Two thin wires are wound round a satellite's octagonal lid and later fly off with weights that slow its spin. At the lid's corners they need something to lie on.
- Lid: a downturned sheet skirt, 25 mm deep, with outer faces 344.2 mm from the axis and 135° corners. The corners are open: each face's flap ends 1.3 mm short of the point where the outer faces would meet.
- Wires: 0.8 mm steel, four passes side by side at 1.2 mm pitch. Each is wound at 20 N and sees about 100 N as it leaves.
- Their anchors stand 345.7 mm from the axis, and the wires should run level with them.
- The wires must not kink, cross or slip down, and must lift off outward without catching.
- Eight corners per satellite, sixteen a year.

A bare sheet corner would kink the wire, so each corner gets a bent block with a groove that turns on a 10 mm radius. The groove's floor stands 345.7 mm from the axis, level with the anchors, which also keeps the wires 1.5 mm off the lid's faces between corners.

Four passes take 3 x 1.2 + 0.8 = 4.4 mm, so the groove is 6 mm wide. Lips 1.5 mm thick rise 2.5 mm over the floor, three times the wire's thickness. The groove is fully open outward, so nothing holds a wire that pulls away.

The legs reach 14 mm along each face. The bend uses about 4 mm of that, and the rest gives the glue its area and the wire a straight run-in. The part is 9 mm high, milled from 6061-T6 block, with the groove cut by a keyseat cutter, then tumbled so that no sharp edge meets the wire.

The model, in CadQuery:

```python
"""Wire guide."""

import math
import cadquery as cq


def sin(degrees):
    return math.sin(math.radians(degrees))


def cos(degrees):
    return math.cos(math.radians(degrees))


def tan(degrees):
    return math.tan(math.radians(degrees))


BOND = 0.05  # glue line a side
FLATS_R = 343
LID_T = 1
LID_BEND = 1.5
LID_FLAT_R = FLATS_R + 0.2 - LID_BEND
YO_SEAT_R = 345.7
WIRE_GUIDE_H = 9
WIRE_GUIDE_LEG = 14
WIRE_GUIDE_LIP = 2.5
WIRE_GUIDE_R = 10
WIRE_GROOVE_W = 6

FLAP_R = LID_FLAT_R + LID_BEND + LID_T
FLAP_HALF = FLAP_R * tan(22.5)


def corner_band(inner, inner_radius, outer, outer_radius, leg):
    """A strip round the lid's corner on the x axis, between these distances from the middle."""
    along = FLAP_HALF - leg

    def run(r):
        x = r * cos(22.5) + along * sin(22.5)
        y = along * cos(22.5) - r * sin(22.5)
        return [(x, y), (r / cos(22.5), 0), (x, -y)]

    points = run(outer) + run(inner)[::-1]
    return (
        cq.Sketch()
        .polygon(points + points[:1])
        .vertices(cq.selectors.NearestToPointSelector((outer / cos(22.5), 0, 0)))
        .fillet(outer_radius)
        .reset()
        .vertices(cq.selectors.NearestToPointSelector((inner / cos(22.5), 0, 0)))
        .fillet(inner_radius)
        .reset()
    )


lip = YO_SEAT_R + WIRE_GUIDE_LIP
groove = (
    cq.Workplane("XY")
    .workplane(offset=-WIRE_GROOVE_W / 2)
    .placeSketch(corner_band(YO_SEAT_R, WIRE_GUIDE_R, lip + 2, WIRE_GUIDE_R, WIRE_GUIDE_LEG + 1))
    .extrude(WIRE_GROOVE_W)
)
guide = (
    cq.Workplane("XY")
    .workplane(offset=-WIRE_GUIDE_H / 2)
    .placeSketch(corner_band(FLAP_R + BOND, 3, lip, WIRE_GUIDE_R + WIRE_GUIDE_LIP, WIRE_GUIDE_LEG))
    .extrude(WIRE_GUIDE_H)
    .cut(groove)
)

result = guide
```
